Inside the base of a robot arm, cables rise through a fixed tube that stands within a spinning hollow shaft. This part holds the tube's lower end and leads the cables into it. Depths count down from the motor brake's underside; the datum is the shaft's axis.
- Brake: three M4 threads, 9 deep, on Ø80 at 30, 150 and 270°.
- An encoder of Ø70 hangs below the brake to a depth of 8.5.
- Tube: 30 mm outside, 26 mm bore, lower end at 14.5; it must not turn. The shaft's bore is 32 mm, so the tube must stay central.
- Four lines, the thickest 9 mm, arrive level from one side, at 205°, beside the motor's plugs at 170°, and turn up into the tube. A clamp 12 mm high holds them, 34 mm from the axis, with two M4 screws 44 mm apart.
- The base's cover lies at 35, and the way in from below is Ø122.
- 100 a year.

With 1 mm between tube and spinning shaft, centring comes first. Three legs, 9.7 mm thick, stand on the brake just outside the encoder with under 0.2 mm of play, so the encoder's rim centres the part without a machined pilot.

The legs carry a disc 98 mm across and 8 thick, whose underside lies 22 mm below the brake. That leaves 13 mm over the cover for the 12 mm clamp. A hub on the disc takes 5 mm of the tube in a 30.3 mm bore, with room for epoxy, and ends 1 mm short of the encoder. Below it the bore opens into a bell mouth of R19 for the lines to turn over. The curve runs smoothly into the disc's underside, but alone it would meet the bore at 43°, in an edge that a taut line would bear on. That edge is rounded to R2, which leaves 0.5 mm of plain bore under the tube's end.

Legs, hub and bell in one piece would be slow to mill, and 100 a year don't pay for a mould, so it is printed in PA12. Screw heads are sunk and reached from below. The clamp's screws go into brass inserts, since they are undone at service.

The part in CadQuery (millimetres):

```python
"""Tube foot. Hangs under the brake on three legs, which centre it on the encoder. It holds the tube, and the harness runs from its clamp round a bell mouth. z counts up from the disc's underside, which lies 22 mm below the brake's"""

import math
import cadquery as cq

LEAD = 0.5  # lead-in chamfer
CLEAR = {3: 3.4, 4: 4.5, 5: 5.5, 6: 6.6, 8: 9}
COUNTERBORE = {3: 6, 4: 8, 5: 10, 6: 11}
CASE_1_L = 58
ADAPTER_T = 8
HOUSING_L = 63
BRAKE_T = 18
BRAKE_BOLTS = (80, [0, 120, 240])
ENCODER_D = 70
FLOOR_Z = 192
ARM_FLOOR_T = 10
BOSS_1_H = 6
CLAMP_SCREW_Y = 22
TUBE_BORE = 26
TUBE_WAY_D = 30.3
TUBE_1_L = 176
BUSH_L = 14
BUSH_SEAT_L = 13
TUBE_FOOT_Z, TUBE_FOOT_D, TUBE_FOOT_T, TUBE_FOOT_SEAT_L, TUBE_FOOT_BELL_D, TUBE_FOOT_BELL_R = 17, 98, 8, 5, 54, 19
TUBE_FOOT_BOLTS, TUBE_FOOT_HEAD_DEPTH = (BRAKE_BOLTS[0], [30, 150, 270]), 4.5
TUBE_FOOT_THROAT_R = 2  # rounds the edge between bell and bore, where a taut line bears
HARNESS_TURN, BASE_CLAMP_X = 25, -34  # the lines arrive at 180 + 25 degrees, beside the motor's plugs
DECK_Z = FLOOR_Z + ARM_FLOOR_T
OUTPUT_1_Z = FLOOR_Z - BOSS_1_H
ADAPTER_Z = OUTPUT_1_Z - CASE_1_L - ADAPTER_T
HOUSING_Z = ADAPTER_Z - HOUSING_L
BRAKE_Z = HOUSING_Z - BRAKE_T
TUBE_1_Z = DECK_Z - BUSH_L + BUSH_SEAT_L - LEAD - TUBE_1_L


def sin(a):
    return math.sin(math.radians(a))


def cos(a):
    return math.cos(math.radians(a))


def spots(pattern, x=0):
    """The places of a bolt circle (diameter, angles) whose centre lies at x."""
    return [(x + pattern[0] / 2 * cos(a), pattern[0] / 2 * sin(a)) for a in pattern[1]]


HARNESS = cq.Location((0, 0, 0), (0, 0, 1), HARNESS_TURN)
BASE_CLAMP_PLACES = [(HARNESS * cq.Location((BASE_CLAMP_X, s * CLAMP_SCREW_Y, 0))).toTuple()[0][:2] for s in (-1, 1)]
INSERT_D = 5

seat, legs, inner, way = TUBE_1_Z - TUBE_FOOT_Z, BRAKE_Z - TUBE_FOOT_Z, TUBE_BORE / 2, TUBE_WAY_D / 2
hub, rim, bell = way + 4, TUBE_FOOT_D / 2, TUBE_FOOT_BELL_D / 2

# The throat's rounding touches the bore at throat_z and the bell's arc at throat_end
throat_x, reach = inner + TUBE_FOOT_THROAT_R, TUBE_FOOT_BELL_R - TUBE_FOOT_THROAT_R
throat_z = TUBE_FOOT_BELL_R - math.sqrt(reach ** 2 - (bell - throat_x) ** 2)
throat_end = (
    bell + (throat_x - bell) * TUBE_FOOT_BELL_R / reach,
    TUBE_FOOT_BELL_R + (throat_z - TUBE_FOOT_BELL_R) * TUBE_FOOT_BELL_R / reach,
)

foot = (
    cq.Workplane("XZ")
    .moveTo(inner, seat)
    .lineTo(inner, throat_z)
    .tangentArcPoint(throat_end, relative=False)
    .tangentArcPoint((bell, 0), relative=False)
    .lineTo(rim, 0)
    .lineTo(rim, TUBE_FOOT_T)
    .lineTo(hub, TUBE_FOOT_T)
    .lineTo(hub, seat + TUBE_FOOT_SEAT_L)
    .lineTo(way + LEAD, seat + TUBE_FOOT_SEAT_L)
    .lineTo(way, seat + TUBE_FOOT_SEAT_L - LEAD)
    .lineTo(way, seat)
    .close()
    .revolve(360, (0, 0), (0, 1))
)

# Legs
foot = foot.union(
    cq.Workplane("XY")
    .pushPoints(spots(TUBE_FOOT_BOLTS))
    .circle((TUBE_FOOT_BOLTS[0] - ENCODER_D) / 2 - 0.15)
    .extrude(legs)
)

# Bolt holes with their heads sunk in the underside, and holes for the clamp's inserts
result = (
    foot.copyWorkplane(cq.Workplane("XY"))
    .pushPoints(spots(TUBE_FOOT_BOLTS))
    .circle(CLEAR[4] / 2)
    .cutBlind(legs)
    .pushPoints(spots(TUBE_FOOT_BOLTS))
    .circle(COUNTERBORE[4] / 2)
    .cutBlind(TUBE_FOOT_HEAD_DEPTH)
    .pushPoints(BASE_CLAMP_PLACES)
    .circle(INSERT_D / 2)
    .cutBlind(TUBE_FOOT_T)
)
```
